A bar carrying twelve pistons slides 13.75 mm on a fixed, ground steel shaft of 3.485 mm, and this part must guide it so that the end pistons, 49.5 mm out, tilt by less than 0.05 mm. Measured from the underside of the bar's hub, the PEI hub has a 4.97 mm bore from 0 to 8 mm up, a PEI pushrod has a socket of the same bore from 11 mm to its floor at 16 mm up, and the shaft's collar comes as near as 16.4 mm below. A return spring of 6.5 mm outside diameter and 0.6 mm wire pushes up under the hub with 4.6 to 8.6 N and must not touch the 1.6 mm pistons standing 4.5 mm either side of the axis; one is needed per pipette, 8,000 a year.

Tilt is play divided by length, so the bearing uses nearly all the height there is: 31 mm, from 15 mm below the hub's underside to 16 mm above. With a 3.5 mm bore the play is 0.015 mm, and the end pistons tilt 0.015 / 31 × 49.5 = 0.024 mm. Without the 14 mm nose below the flange it would be 0.044 mm, close to the limit.

The nose also centres the spring. It is 4.8 mm across in coils of 5.3 mm inside, so the spring's edge can reach 3.25 + 0.25 = 3.5 mm from the axis, and the pistons begin at 3.7 mm. The 6.8 mm flange takes the spring's push and stops on the hub.

The upper part is 5 mm across and plain, a 0.03 mm press in both hub and pushrod. Brass is about thirty times as stiff as PEI, so the plastic gives and the bore keeps its size.

Free-cutting brass is turned from bar and runs well on steel. The bore is reamed to a stock size.

The model, in CadQuery:

```python
"""Bearing. A plain, light press in pushbar and pushrod, each up to a shoulder; its nose keeps the return spring off the pistons. The origin is on the flange's lower face, 1 mm below the hub's underside."""

import cadquery as cq

GUIDE_D = 3.5
BEARING_D, BEARING_L, BEARING_FLANGE_D, BEARING_FLANGE_H, BEARING_NOSE_D, BEARING_NOSE_L = 5, 17, 6.8, 1, 4.8, 14

r, bore, flange, nose = BEARING_D / 2, GUIDE_D / 2, BEARING_FLANGE_D / 2, BEARING_NOSE_D / 2

result = (
    cq.Workplane("XZ")
    .polyline([(bore, -BEARING_NOSE_L), (nose - 0.3, -BEARING_NOSE_L), (nose, 1 - BEARING_NOSE_L), (nose, 0), (flange, 0), (flange, BEARING_FLANGE_H),
               (r, BEARING_FLANGE_H), (r, BEARING_L - 0.4), (r - 0.15, BEARING_L), (bore, BEARING_L)])
    .close()
    .revolve(360, (0, 0, 0), (0, 1, 0))
)
```
